- Piston rod of an air gripper, which also turns two finger shafts in opposite directions.
- Datum: the end face at the piston, heights upward, fingers open. The rod then moves 13 mm down to close.
- Pinions: one on each side, axes 12 mm from the rod's centre at 28.3 mm; module 0.8, 20 teeth, 20°, 10 mm wide.
- Guide: fixed, 10 H7, from 6.2 to 10.2 mm, with a 10 × 1.5 O-ring below it. No tooth may touch either, in use or when the seal is changed from below.
- Passage above the guide: 11 mm bore, closed at 44.8 mm.
- Piston: 9 H8 pilot, 2 mm deep; an M4 × 8 bolt through a 1.7 mm web. The joint must hold 0.7 MPa.
- Load: 344 N, at worst all on one pinion.
- In assembly the teeth must be turned to face the pinions.
- Needed: 1,500 a year, for damp air.

Teeth on two sides of one round rod let the pinions' side thrusts cancel. I turn it from C45, 9.96 mm across and 44 mm long, which leaves 0.8 mm to the end of the passage. The pitch lines lie 8 mm apart, and both rows are level, so the fingers move alike.

On a round rod the teeth are only 5.9 mm wide at the pitch line. With 344 N on one side the bending stress is 344 / (5.9 × 0.8 × 0.48) = 150 MPa. The teeth are induction hardened.

The lowest tooth edge is at 23.5 mm. Closed, the guide reaches 23.2 mm up the rod, so the stem below the teeth stays round; it is ground and hard chromed against wear and damp.

The foot is 8.96 mm, thinner than the O-ring's bore, and a 20° taper leads up from it. It centres the piston and has two flats, 8 mm apart, for turning the rod into line. A recess round the M4 thread holds a 4.5 × 1 O-ring.

The model, in build123d:

```python
"""Rack."""

import math
from build123d import *

PITCH = {3: 0.5, 4: 0.7, 5: 0.8, 6: 1.0}
MOUTH = {3: 3.3, 4: 4.4, 5: 5.4, 6: 6.5}  # countersink at each thread
DRILL_POINT = 140
LEAD_IN = 0.3  # chamfer on seats, shaft ends and spigots
SEAL_TAPER = 20  # lead-in that squeezes a seal, degrees to the axis
MODULE = 0.8
TEETH = 20
PRESSURE_ANGLE = 20
BACKLASH = 0.04  # off each tooth, on pinion and rack
PITCH_R = MODULE * TEETH / 2
TOOTH_PITCH = math.pi * MODULE
PIVOT_X, PIVOT_Z = 12, 51
TAP_ROOM = 3  # pitches drilled past a blind thread
JOINT_RECESS_D = 6.5
JOINT_RECESS_H = 0.78
PISTON_Z = 21  # fingers open
PILOT_D, PILOT_H, WEB_H = 9, 2, 1.7
BOLT = 4
ROD = 10
RACK_D, RACK_L = ROD - 0.04, 44
RACK_Z = PISTON_Z + WEB_H
RACK_PITCH_X = PIVOT_X - PITCH_R
RACK_GAPS = [PIVOT_Z - RACK_Z + (k - 1.5) * TOOTH_PITCH for k in range(9)]
RACK_THREAD_DEPTH = 8
RACK_NOSE = 0.5
FOOT_D, FOOT_H = PILOT_D - 0.04, PILOT_H + 0.3  # centres the piston, and is thinner than the rod seal's bore
FOOT_FLATS = 8  # parallel to the teeth: they clock the rack while the pinions go in
DOWN = (Align.CENTER, Align.CENTER, Align.MAX)


def core(size):
    """Tap drill of a thread."""
    return size - PITCH[size]


def drilled(size, depth):
    """Depth of the tap drill under a blind thread."""
    return depth + TAP_ROOM * PITCH[size]


def point(d, angle=DRILL_POINT):
    """Length of a drill's point, or of a cone that is d across."""
    return d / 2 / math.tan(math.radians(angle / 2))


def taper(d, other_d, angle=SEAL_TAPER):
    """Length of the cone between two diameters."""
    return abs(d - other_d) / 2 / math.tan(math.radians(angle))


def countersink(d, angle=90):
    """Cuts a cone down from each current location; the two hole features below work the same way."""
    Cone(0, d / 2, point(d, angle), align=DOWN, mode=Mode.SUBTRACT)


def blind_hole(d, depth):
    Cylinder(d / 2, depth, align=DOWN, mode=Mode.SUBTRACT)
    with Locations((0, 0, -depth)):
        countersink(d, DRILL_POINT)


def tapped_hole(size, depth, blind=True):
    Cylinder(size / 2, depth, align=DOWN, mode=Mode.SUBTRACT)
    countersink(MOUTH[size])
    if blind:
        blind_hole(core(size), drilled(size, depth))


def turned(outline, mode=Mode.ADD):
    """Revolves an outline of (diameter, z) points, closed along the axis."""
    with BuildSketch(Plane.XZ) as section:
        Polygon((0, outline[0][1]), *[(d / 2, z) for d, z in outline], (0, outline[-1][1]), align=None)
    revolve(section.sketch, Axis.Z, mode=mode)


slope = math.tan(math.radians(PRESSURE_ANGLE))
root, tip = RACK_PITCH_X - 1.25 * MODULE, RACK_PITCH_X + MODULE
half_gap = lambda x: TOOTH_PITCH / 4 + BACKLASH / 2 + (x - RACK_PITCH_X) * slope
with BuildPart() as rack:
    turned([(FOOT_D - 2 * LEAD_IN, 0), (FOOT_D, LEAD_IN), (FOOT_D, FOOT_H), (RACK_D, FOOT_H + taper(RACK_D, FOOT_D)),
            (RACK_D, RACK_L - RACK_NOSE), (RACK_D - 2 * RACK_NOSE, RACK_L)])

    # Two level rows of teeth, their tips cut flat, and the flats on the foot
    out = ROD / 2
    with BuildSketch(Plane.XZ):
        with Locations(*[(0, z) for z in RACK_GAPS]):
            Polygon((root, -half_gap(root)), (out, -half_gap(out)), (out, half_gap(out)), (root, half_gap(root)), align=None)
        with Locations((tip, RACK_GAPS[0])):
            Rectangle(out - tip, RACK_L, align=Align.MIN)
        with Locations((FOOT_FLATS / 2, 0)):
            Rectangle(out - FOOT_FLATS / 2, PILOT_H, align=Align.MIN)
        mirror(about=Plane.YZ)
    extrude(amount=ROD, both=True, mode=Mode.SUBTRACT)

    # Foot: seat of the joint seal, and the piston bolt's thread
    with Locations(Plane.XY.reverse()):
        Hole(JOINT_RECESS_D / 2, JOINT_RECESS_H)
        tapped_hole(BOLT, RACK_THREAD_DEPTH)

result = rack.part
```
